- Top of the steel post that carries a robot arm, inside a sheet-metal cabinet. Datum: the arm's mounting face and the post's axis.
- Below: a 177.8 mm square tube, welded on.
- Above: the arm's foot, with a 168 mm spigot 3 mm long, eight M10 screws on a 206 mm circle, the first 22.5° from +x, reaching 19 mm down, and an 8 mm dowel at y = 98, seated 12 mm deep.
- Around it: the cabinet's roof, 1.9 mm thick, with its top level with the mounting face and a 254 mm hole. A foam ring, 258 to 288 mm across and 5 mm thick, must be squeezed to 3.5 mm under the roof.
- Loads: 1500 N m of tilt, and 1450 N m of twist when the base brake stops the arm.
- Dusty, dry hall; 300 a year.

This piece has to locate the arm accurately and also seal the cabinet, so it is a thick ring with a step.

The raised boss is 250 mm across and stands through the roof with 2 mm of room all round. The step lies 5.4 mm below its top: 1.9 mm of roof and 3.5 mm of squeezed foam. At 290 mm the rim carries the whole foam ring.

The ring is 24 mm thick, so the screws' 19 mm of thread stay inside it. Tilt pulls on the worst screw with 4 x 1500 / (8 x 0.206) = 3.6 kN, light work for an M10.

A recess of 168.1 mm, 4 mm deep, centres the spigot without touching its end. The dowel's hole is reamed.

The blank is laser cut from S235, which welds to the post, with a 100 mm bore. The lathe faces it and cuts step and recess, but leaves 0.5 mm on the top face and on the recess's wall and floor, as the weld's heat pulls them out of true. They are milled to size, square to the post, once the head is welded on, and the dowel's hole is drilled and reamed in the same setting; then the threads are made in a jig.

The screws' holes open only 1.3 mm outside the post's wall, where a weld all round would run into them. The dowel's hole opens 5.1 mm outside the wall, at the very edge of a 5 mm bead. So the weld stops 10 mm short of each of the nine holes on either side. It runs round the post's four corners, and for 49 mm in the middle of each side but the dowel's. There the holes would leave only two pieces of 10.4 mm, too short to count on, so they are left out. The ends of the beads are marked out on the post, as the holes aren't there yet. The dowel's side keeps the least: 2 x 22.5 mm out to the post's round corners, 45 mm in all. With a 5 mm bead, that takes the tilt's 1500 / 0.178 = 8.4 kN at 53 MPa, and its quarter of the twist, 1450 / (4 x 0.089) = 4.1 kN, at 26 MPa.
 The boss has a 0.5 mm chamfer.

CAD program (FreeCAD, mm):

```python
"""Pedestal head. The origin is the middle of its underside; the arm's mounting face is at z = HEAD_T."""

import math

import FreeCAD as App
import Part
from FreeCAD import Vector

HEAD_D = 290
HEAD_T = 24
HEAD_BORE = 100
HEAD_BOSS = 250
HEAD_EDGE = 0.5
HEAD_STEP = 5.4
PILOT_PLAY = 0.1
FOOT_PCD = 206
FOOT_BOLTS = 8
FOOT_PILOT = 3
FOOT_SPIGOT = 168
FOOT_PIN = 8
FOOT_PIN_R = 98


def hole_circle(d, pcd, count, top, depth, start=0):
    angles = [math.radians(start + i * 360 / count) for i in range(count)]
    return holes(d, depth, *[(pcd / 2 * math.cos(a), pcd / 2 * math.sin(a), top) for a in angles])


def holes(d, depth, *spots):
    """Holes that go down from each spot, along its -z."""
    return [Part.makeCylinder(d / 2, depth, Vector(x, y, z - depth)) for x, y, z in spots]


head = Part.makeCylinder(HEAD_D / 2, HEAD_T - HEAD_STEP)
head = head.fuse(Part.makeCylinder(HEAD_BOSS / 2, HEAD_T)).removeSplitter()
head = head.makeChamfer(HEAD_EDGE, [e for e in head.Edges if abs(e.CenterOfMass.z - HEAD_T) < 1e-4])
head = head.cut(Part.makeCylinder(HEAD_BORE / 2, HEAD_T))
head = head.cut(holes(FOOT_SPIGOT + PILOT_PLAY, FOOT_PILOT + 1, (0, 0, HEAD_T)))
# These nine holes are made after welding. The bead round the post stops 10 short of each, and there is none between the dowel's hole and its neighbours
head = head.cut(hole_circle(10, FOOT_PCD, FOOT_BOLTS, HEAD_T, HEAD_T, 180 / FOOT_BOLTS))
head = head.cut(holes(FOOT_PIN, HEAD_T, (0, FOOT_PIN_R, HEAD_T)))

result = head
Part.show(result)
```
